- Fixed mark against which the operator reads whole degrees on a rotary table's platter.
- Datum: the platter's axis and the lower edge of its rim. Millimetres.
- Platter: 100 radius, turning. Its rim has a line at every degree, running up from the lower edge; single degrees are 3 long, every fifth 4.5.
- Support: a flat iron pad level with that lower edge, 21 wide, reaching out to 119 radius.
- The knob's own M5 stud screws into the pad at 110 radius. The knob clamps with a 9 mm shoulder, and the stud is necked to 3.8 mm for the first 2 mm under it.
- The operator sets the mark to a line after clamping the work, so it must shift at least half a degree either way and be locked by hand.
- Coolant and chips; no load beyond the knob's.
- 600 a year.

It is a small flat plate, so it is laser cut from C45, engraved and zinc plated against the coolant.

Thickness matters most, because the plate lies in front of the degree lines' lower ends. At 1.5 mm it leaves the upper half of the 3 mm lines in view; at 3 mm it would hide them.

With the stud midway across its slot, the tip stands 0.4 mm off the rim, close enough to read across without touching. It narrows from 19 to 11 mm. The index line is 0.15 mm wide and runs 5.6 mm back from the tip, so about 5 mm shows in front of the knob's shoulder.

A slot 5.5 mm wide and 12 mm long lies along the rim. Round the stud's 3.8 mm neck it lets the plate shift 4.1 mm each way, which is 4.1 / 100 rad = 2.3° on the scale. That is more than the half degree needed to reach the nearest line. Across the slot the neck leaves (5.5 - 3.8) / 2 = 0.85 mm of play each way, so the loose plate can slide against the rim. The operator must hold the tip clear while tightening the knob.

The model, in OpenSCAD:

```openscad
// Pointer. The origin is the stud's axis, 110 from the platter's axis, at the plate's underside on the pad; x points away from the platter.

$fn = 96;

CLEAR_5 = 5.5;
LINE_W = 0.15;
LINE_ANGLE = 60;
POINTER_KNOB_R = 110;
POINTER_W = 19;
POINTER_L = 18;
POINTER_T = 1.5;
PLATTER_D = 200;
LINE_DEPTH = LINE_W / 2 / tan(LINE_ANGLE / 2);

POINTER_LINE = [for (x = [0, 6]) x - POINTER_KNOB_R + PLATTER_D / 2];
POINTER_SLOT = 12;

eps = 0.01;

// Vee line along x between two points of a face at height z, as a pointed cutter leaves it.
module face_tick(line, z) {
    high = 1.5 * LINE_DEPTH;
    wide = high * tan(LINE_ANGLE / 2);
    translate([line[0], 0, z - LINE_DEPTH])
        rotate([90, 0, 90])
            linear_extrude(line[1] - line[0])
                polygon([[0, 0], [wide, high], [-wide, high]]);
}

module pointer_outline() {
    tip = PLATTER_D / 2 + 0.4 - POINTER_KNOB_R;
    half = POINTER_W / 2;
    polygon([
        [tip, -half + 4], [tip + 5, -half], [tip + POINTER_L, -half],
        [tip + POINTER_L, half], [tip + 5, half], [tip, half - 4]
    ]);
}

module slot(length, width) {
    hull()
        for (side = [-1, 1])
            translate([0, side * (length - width) / 2])
                circle(d = width);
}

module pointer() {
    difference() {
        linear_extrude(POINTER_T)
            pointer_outline();
        translate([0, 0, -eps])
            linear_extrude(POINTER_T + 2 * eps)
                slot(POINTER_SLOT, CLEAR_5);
        face_tick(POINTER_LINE, POINTER_T);
    }
}

pointer();
```
